- Output flange of a rotary table; 600 a year. Heights from the top of its 20 x 32 x 7 bearing.
- Below: a hollow shaft ends at -2.4 inside the bearing, with six M3 threads on a 12 mm circle from 30 degrees and a 2.5 mm pin at radius 7.6 and 180 degrees, up to +0.6. The joint clamps the inner ring (23.8 mm across) and passes 1.7 N m.
- A fixed ring, 46 mm across, reaches +1.5.
- Tooling: eight M4 on a 32 mm circle from 0 degrees, a 20 mm boss up to 3.5 high, a 3 mm pin at 112.5 degrees on that circle. Loads 74 N axial, 78 N radial, 2.4 N m.
- Two stop arms at 180 and 270 degrees: roots 15.88 wide, 20.5 mm from the axis, two M4 screws each, 9.8 apart at +5.2, reaching in 6.1 mm. A stop pushes with 650 N at radius 44.
- Fixed parts under the tooling reach +9.5 within radius 50. Beyond it, two fixed locknuts reach +12.25.
- A 4 mm tube passes through.

Turned from 6061 bar, then milled and anodised, the flange is 45 mm across and 8 mm thick. Its face lies at +10, so tooling clears the fixed parts by 0.5 mm within radius 50. The locknuts beyond stand 2.25 mm above the face: tooling that reaches past radius 50 goes on a spacer 3 mm thick, and then clears them by 0.75 mm.

A 22.5 mm shoulder sits on the bearing's inner ring. The hub goes 2 mm into the bearing and stops 0.4 mm above the shaft, so the screws clamp the ring. Their heads lie in an 18 mm well below the tooling's 20 mm recess. The drive pin enters a radial slot, which fixes the angle without fighting the hub's centring.

Each arm has a flat seat 16 mm wide in the rim, whose low sides limit any sideways slip to 0.12 mm.

The tight place is where a tool hole passes between an arm's two screws: 4.9 - 2 - 2 leaves 0.9 mm. Both sets of threads get a position zone of 0.1 mm, so at least 0.8 mm remains.

The model, in build123d:

```python
"""Flange. Its origin is in its underside, 2 above the top of the bearing."""

import math
from build123d import *

EDGE = 0.4  # broken outside edges
LEAD = 0.3  # lead-in of seats and journals
SMALL_LEAD = 0.2  # lead-in of small holes and pins
PIN_PLAY = 0.02
PITCH = {3: 0.5, 4: 0.7, 5: 0.8, 8: 1.25}  # metric coarse threads
CLEAR_HOLE = {3: 3.4, 4: 4.3, 5: 5.5}  # their clearance holes
SWING = 90
LOCATOR_D = 3
LOCATOR_DEPTH = 3.5
UPPER_BORE = 20
UPPER_W = 7
UPPER_Z = 30
INNER_SHOULDER_D = 22.5
PASSAGE_D = 5
HUB_L = 2  # of the flange's hub in the upper bearing
PIN_D = 2.5
PIN_R, PIN_ANGLE = 7.6, 180  # place of the shaft's drive pin
PIN_SLOT_L, PIN_SLOT_DEPTH = 3.1, 3.2  # its radial slot in the flange's hub
FLANGE_D, FLANGE_T, FLANGE_Z, FLANGE_EDGE = 45, 8, 39, 0.7
TOOL_M, TOOL_HOLES, TOOL_CIRCLE = 4, 8, 32
RECESS_D, RECESS_DEPTH = 20, 4  # centres the tooling
WELL_D, WELL_DEPTH = 18, 7.5  # takes the screw heads
KEY_L, KEY_ANGLE = 5, 112.5  # locating slot
HUB_M, HUB_SCREWS, HUB_CIRCLE, HUB_START = 3, 6, 12, 30
HUB_D = UPPER_BORE - 0.02
SHOULDER_L = FLANGE_Z - UPPER_Z - UPPER_W
SEAT_R, SEAT_W = 20.5, 16  # seats of the arms
ARM_ANGLES = (180, 180 + SWING)
ARM_M, ARM_SCREW_PITCH, ARM_SCREW_Z = 4, 9.8, 3.2  # above the flange's underside
ARM_THREAD = 7.2
BELOW = (Align.CENTER, Align.CENTER, Align.MAX)
ABOVE = (Align.CENTER, Align.CENTER, Align.MIN)


def polar(radius, angle):
    return radius * math.cos(math.radians(angle)), radius * math.sin(math.radians(angle))


def tap_drill(m):
    return round(m - PITCH[m], 1)


def drill_depth(m, thread):
    """Full-diameter depth of the tap drill under a blind thread."""
    return round(thread + 1.6 * PITCH[m], 1)


def bored(d, depth, lead=0.0):
    """Cuts a hole down from each current location, with a 90 degree lead-in."""
    Cylinder(d / 2, depth, align=BELOW, mode=Mode.SUBTRACT)
    if lead:
        Cone(d / 2, d / 2 + lead, lead, align=BELOW, mode=Mode.SUBTRACT)


def tapped(m, thread, lead=SMALL_LEAD):
    """Cuts a blind tapped hole down from each current location."""
    bored(tap_drill(m), drill_depth(m, thread))
    bored(m, thread, lead)


def pin_slot(length, width, depth):
    """The room of a slot along x, down from z = 0, with its lead-in."""
    with BuildPart() as slot:
        with BuildSketch():
            SlotOverall(length, width)
        extrude(amount=-depth)
        with BuildSketch():
            SlotOverall(length + 2 * SMALL_LEAD, width + 2 * SMALL_LEAD)
        extrude(amount=-SMALL_LEAD, taper=45)
    return slot.part


def half_section(points):
    """The face to revolve about z, from (radius, z) corners."""
    with BuildSketch(Plane.XZ) as section:
        with BuildLine():
            Polyline(*points, close=True)
        make_face()
    return section.sketch


def hub_holes():
    return [polar(HUB_CIRCLE / 2, HUB_START + k * 360 / HUB_SCREWS) for k in range(HUB_SCREWS)]


def tool_holes():
    return [polar(TOOL_CIRCLE / 2, k * 360 / TOOL_HOLES) for k in range(TOOL_HOLES)]


def flange_profile():
    """(radius, z) of the flange's outside, from the end of the hub up."""
    end, rim = -SHOULDER_L - HUB_L, FLANGE_D / 2
    return [(HUB_D / 2 - LEAD, end), (HUB_D / 2, end + LEAD), (HUB_D / 2, -SHOULDER_L), (INNER_SHOULDER_D / 2, -SHOULDER_L),
            (INNER_SHOULDER_D / 2, 0), (rim - LEAD, 0), (rim, LEAD), (rim, FLANGE_T - FLANGE_EDGE), (rim - FLANGE_EDGE, FLANGE_T)]


end = -SHOULDER_L - HUB_L
key_slot, drive_slot = pin_slot(KEY_L, LOCATOR_D, LOCATOR_DEPTH), pin_slot(PIN_SLOT_L, PIN_D + PIN_PLAY, PIN_SLOT_DEPTH)
with BuildPart() as flange:
    revolve(half_section([(PASSAGE_D / 2, end), *flange_profile(), (PASSAGE_D / 2, FLANGE_T)]), Axis.Z)
    # tool face: 20 H9 recess, eight M4 and a 3 H9 slot
    with Locations((0, 0, FLANGE_T)):
        bored(RECESS_D, RECESS_DEPTH, EDGE)
        bored(WELL_D, WELL_DEPTH)
        with Locations((0, 0, -RECESS_DEPTH)):
            bored(WELL_D, 1, LEAD)
        with Locations(*tool_holes()):
            bored(TOOL_M, FLANGE_T, LEAD)
        with PolarLocations(TOOL_CIRCLE / 2, 1, start_angle=KEY_ANGLE):
            add(key_slot, mode=Mode.SUBTRACT)
    # screws and drive pin to the shaft
    with Locations((0, 0, FLANGE_T - WELL_DEPTH)):
        with Locations(*hub_holes()):
            bored(CLEAR_HOLE[HUB_M], FLANGE_T)
    with Locations(Rot(0, 0, PIN_ANGLE) * Pos(PIN_R, 0, end) * Rot(180, 0, 0)):
        add(drive_slot, mode=Mode.SUBTRACT)
    # seats of the two arms
    for angle in ARM_ANGLES:
        out = polar(1, angle)
        with Locations(Plane((*polar(SEAT_R, angle), ARM_SCREW_Z), x_dir=(-out[1], out[0], 0), z_dir=(*out, 0)).location):
            Box(SEAT_W, 2 * FLANGE_T, FLANGE_D, align=ABOVE, mode=Mode.SUBTRACT)
            with GridLocations(ARM_SCREW_PITCH, 0, 2, 1):
                tapped(ARM_M, ARM_THREAD)
    # the edge between each seat and the tool face is broken
    for angle in ARM_ANGLES:
        with BuildSketch(Plane.XZ.rotated((0, 0, angle))):
            with Locations((SEAT_R, FLANGE_T)):
                Polygon((-LEAD, 0), (LEAD, -2 * LEAD), (2 * FLANGE_EDGE, -2 * LEAD), (2 * FLANGE_EDGE, 0), align=None)
        extrude(amount=SEAT_W / 2, both=True, mode=Mode.SUBTRACT)

result = flange.part
```
